The job is to clamp a plastic ejector block, 15.5 wide and 70 high, against the valve body in front of it, and to carry a vacuum switch behind. Seen from the base and centreline, two M2.5 pan-head screws pass at 60 up, 5.5 to one side, and 22 up, 5.5 to the other; a gasket on the block's face must stay evenly pressed, with 0.7 MPa behind an opening from 59 to 67 up. The switch case, 15.5 x 70.5, sits flat on the back on two M2 screws 7.5 and 45.5 up, 3.8 off centre, and its sensor has a 3.2 mm rubber tube at 47.3 up, 4.3 off centre on the other side, which must be joined to the vacuum opening at 42 to 52 up, 7.4 wide. Depth up to 10 mm; 20,000 units yearly.

Two screws have to press a gasket 60 mm long, so the cover must be stiff. Die-cast zinc gives that in 8.5 mm of depth, and thin walls fill well.

The front is a flat wall 2.5 mm thick. Behind it, pockets 6 mm deep leave a frame and cross ribs, which saves about 30% of the metal. The walls are not even yet: the frame is about 1.7 mm thick, but above and below the upper screw's notch the metal stays solid, up to 6.6 mm thick, and may sink or hold pores. So may the corner below the lower switch screw, 6.5 mm thick. Three more pockets 6 mm deep would thin these spots: two from 2.5 to 5.9 mm off centre on the upper screw's side, at 51 to 55.5 and 64.5 to 68 up, and one from 2.6 to 5.9 mm off centre on the other side, at 2 to 5 up, which leaves 1.5 mm of metal to the switch screw's thread. The air behind the drive opening pushes with about 47 mm² × 0.7 = 33 N, and the upper screw is right beside it.

The M2.5 heads sit in notches 2.8 mm deep, so the switch case lies flat over them. Its M2 threads are tapped 5.2 mm deep.

The sensor's tube presses into a socket that tapers from 3.0 to 2.7 mm and grips its 3.2 mm outside without a clamp; a wider mouth guides it in blind. The small hole onward is set 1.1 mm toward the centre, because the socket's own axis lies outside the vacuum opening.

The model, in build123d:

```python
"""Rear cover."""

from collections import namedtuple
from build123d import *

WIDTH, HEIGHT = 15.5, 70
REAR_L = 8.5
EDGE = 0.4
REAR_SCREWS, REAR_NOTCH = [(-5.5, 60), (5.5, 22)], 2.8
CASE_SCREWS = [(3.8, 7.5), (3.8, 45.5)]
BOARD_Y = -0.6
BOARD_T = 1
SENSOR_Z = 45.5
NIPPLE_OFF = 1.8
NIPPLE_H = 2.7
TUBE_AT = (BOARD_Y - BOARD_T - NIPPLE_H, SENSOR_Z + NIPPLE_OFF)
TUBE_D = 3.2
SOCKET_L = 5
Drilling = namedtuple("Drilling", "name at d depth flat thread", defaults=(False, None))  # thread: d, pitch, depth
CASE_TAP = Plane.YZ.offset(REAR_L), Drilling("switch screws", CASE_SCREWS, 1.6, 6, thread=(2, 0.4, 5.2))
DOWN = (Align.CENTER, Align.CENTER, Align.MAX)


def drilled(face, *holes):
    """The room that drills and taps take out below a face."""
    with BuildPart() as room:
        for hole in holes:
            for at in hole.at:
                with Locations(face * Pos(at)):
                    Cylinder(hole.d / 2, 2 * hole.depth)
                    if hole.thread:
                        Cylinder(hole.thread[0] / 2, 2 * hole.thread[2])
                    if not hole.flat:
                        with Locations((0, 0, -hole.depth)):
                            Cone(0, hole.d / 2, 0.3 * hole.d, align=DOWN)
    return room.part


def tracks(ways, grow=0):
    """The outline of round-ended passages, wider by grow on each side."""
    with BuildSketch() as outline:
        for width, way in ways:
            if (w := width + 2 * grow) <= 0:
                continue
            if len(way) == 1:
                with Locations(way):
                    Circle(w / 2)
            for a, b in zip(way, way[1:]):
                SlotCenterPoint((Vector(a) + Vector(b)) / 2, b, w)
    return outline.sketch


def turned(outline):
    """A solid of revolution about z, from (radius, z) corners."""
    with BuildPart() as solid:
        with BuildSketch(Plane.XZ):
            Polygon(*outline, align=None)
        revolve(axis=Axis.Z)
    return solid.part


back = Plane.YZ.offset(REAR_L)
with BuildPart() as cover:
    with BuildSketch(Plane.YZ):
        RectangleRounded(WIDTH, HEIGHT, EDGE, align=(Align.CENTER, Align.MIN))
    extrude(amount=REAR_L, taper=1)
    with BuildSketch(back):  # coring
        for y, z, width, height in ((-2.4, 14, 7, 24), (0, 34.5, 11.8, 14), (2.5, 58.8, 7, 18.6), (4.5, 14, 3, 7), (0.8, SENSOR_Z, 2.2, 4.6)):
            with Locations((y, z)):
                RectangleRounded(width, height, 1)
    extrude(amount=2.5 - REAR_L, taper=2.5, mode=Mode.SUBTRACT)
    fillet(cover.edges(Select.LAST).group_by(Axis.X)[0], 0.5)
    with BuildSketch(back):
        add(tracks([(5.3, [(y, z), (2 * y, z)]) for y, z in REAR_SCREWS]))
    extrude(amount=-REAR_NOTCH, taper=3.5, mode=Mode.SUBTRACT)
    with BuildSketch(Plane.YZ):
        with Locations(REAR_SCREWS):
            Circle(1.35)
    extrude(amount=REAR_L - 1, taper=-1.5, mode=Mode.SUBTRACT)
    with BuildSketch(Plane.YZ):  # sensing hole
        with Locations((TUBE_AT[0] + 1.1, TUBE_AT[1])):
            Circle(0.7)
    extrude(amount=REAR_L - SOCKET_L, taper=1.5, mode=Mode.SUBTRACT)
    with Locations(back * Pos(TUBE_AT)):  # tapered socket for the sensor's tube, with a lead-in
        add(turned([(0, 0), (TUBE_D / 2 + 0.5, 0), (TUBE_D / 2 - 0.1, -1), (TUBE_D / 2 - 0.25, -SOCKET_L), (0, -SOCKET_L)]),
            mode=Mode.SUBTRACT)
    add(drilled(*CASE_TAP), mode=Mode.SUBTRACT)

result = cover.part
```
